Two push-button air valves must stand over the front of a vacuum lifter, where a gloved hand finds them.

Datum: the lifter's flat top, at the middle of the fixing pattern; x right, y rear, mm.
- Fixing: M4 threads at (±94; ±19).
- Valves: at x -41 and 41, y 0, pushing down. Each has a 30 mm neck with a key 4.4 wide that reaches 17 from the axis, and is clamped from above on a 38 mm washer.
- Each valve reaches 42 below the top of its panel. Leave at least 30 under it for hoses, which leave to front and rear.
- Panel top: 95 high at most.
- A palm may press with 250 N, at worst on the inner edge of a washer, x 22.
- The lifter's front edge is at y -45.
- Indoors, knocked about daily. 100 a year.

The hoses need front and rear open, so I fold a hat section: a deck, two legs and two feet. It is 3 mm S235, cut flat, bent four times at 2.5 inside radius and powder-coated.

The deck stands 78 high, which leaves 36 under the valves. It is 166 over the legs and 50 deep, and the feet reach 200.

Beside a 30.5 panel hole only 19.5 mm of deck is left. With 250 N at x 22 and the deck taken as hinged on its legs, the stress peaks 3.5 mm inward of the hole's centre, where 20.3 mm is left: 159 N x 44 mm / 30.5 mm3 = 229 MPa, just under the yield of 235; the stiff corners bring it lower. The keyways therefore point along the deck and take nothing from that section.

The feet have slots 6 x 4.5, long across the lifter, because four bends add up their tolerances in that direction. A 13 mm hole lies between the valves.

The part in FreeCAD (millimetres):

```python
"""Button bracket. A hat section that stands on z = 0."""

import FreeCAD as App
import Part
from FreeCAD import Vector

CLEARANCE = {3: 3.4, 4: 4.5, 6: 6.6}
BRACKET_Y, BRACKET_DEPTH = -130, 50
BRACKET_W, BRACKET_FEET, BRACKET_H, BRACKET_T, BRACKET_BEND_R, FOOT_CORNER = 166, 200, 78, 3, 2.5, 3
BRACKET_SCREW_X, BRACKET_SCREW_Y = 94, 19
FOOT_SLOT_L = 6  # takes up the bends' tolerance
BUTTON_X, DECK_HOLE = 41, 13
PANEL_HOLE, PANEL_KEY_W, PANEL_KEY_REACH = 30.5, 4.8, 17.5  # IEC 60947-5-1 hole D30 with its keyway
CORNERS = [(-1, -1), (1, -1), (1, 1), (-1, 1)]
BRACKET_SCREWS = [(i * BRACKET_SCREW_X, BRACKET_Y + j * BRACKET_SCREW_Y) for i, j in CORNERS]


def panel_hole(height):
    hole = Part.makeCylinder(PANEL_HOLE / 2, height)
    key = Part.makeBox(PANEL_KEY_REACH, PANEL_KEY_W, height, Vector(0, -PANEL_KEY_W / 2, 0))  # along the deck, clear of its narrowest section
    return hole.fuse(key).removeSplitter()


def slot(length, width, height):
    r = width / 2
    c = length / 2 - r
    wire = Part.Wire([
        Part.LineSegment(Vector(-c, -r, 0), Vector(c, -r, 0)).toShape(),
        Part.Arc(Vector(c, -r, 0), Vector(c + r, 0, 0), Vector(c, r, 0)).toShape(),
        Part.LineSegment(Vector(c, r, 0), Vector(-c, r, 0)).toShape(),
        Part.Arc(Vector(-c, r, 0), Vector(-c - r, 0, 0), Vector(-c, -r, 0)).toShape(),
    ])
    return Part.Face(wire).extrude(Vector(0, 0, height))


def bend_edges(shape, corners):
    """The edges along y through the corners (x, z), on both sides."""
    found = []
    for e in shape.Edges:
        c = e.CenterOfMass
        if any(Vector(abs(c.x), c.y, c.z).distanceToPoint(Vector(x, 0, z)) < 0.01 for x, z in corners):
            found.append(e)
    return found


t, leg, foot = BRACKET_T, BRACKET_W / 2, BRACKET_FEET / 2
half = [(leg - t, BRACKET_H - t), (leg - t, 0), (foot, 0), (foot, t), (leg, t), (leg, BRACKET_H)]
hat = half + [(-x, z) for x, z in reversed(half)]
points = [Vector(x, -BRACKET_DEPTH / 2, z) for x, z in hat]
bracket = Part.Face(Part.makePolygon(points + points[:1])).extrude(Vector(0, BRACKET_DEPTH, 0))
for corners, radius in (([(leg - t, BRACKET_H - t), (leg, t)], BRACKET_BEND_R), ([(leg, BRACKET_H), (leg - t, 0)], BRACKET_BEND_R + t)):
    bracket = bracket.makeFillet(radius, bend_edges(bracket, corners))
bracket = bracket.makeFillet(FOOT_CORNER, [e for e in bracket.Edges if e.BoundBox.ZLength > t / 2 and abs(e.CenterOfMass.x) > foot - t])

holes = [Part.makeCylinder(DECK_HOLE / 2, t, Vector(0, 0, BRACKET_H - t))]
for x in (-BUTTON_X, BUTTON_X):
    holes.append(panel_hole(t).translated(Vector(x, 0, BRACKET_H - t)))
for x, y in BRACKET_SCREWS:
    holes.append(slot(FOOT_SLOT_L, CLEARANCE[4], t).translated(Vector(x, y - BRACKET_Y, 0)))

result = bracket.cut(holes).removeSplitter()
Part.show(result)
```
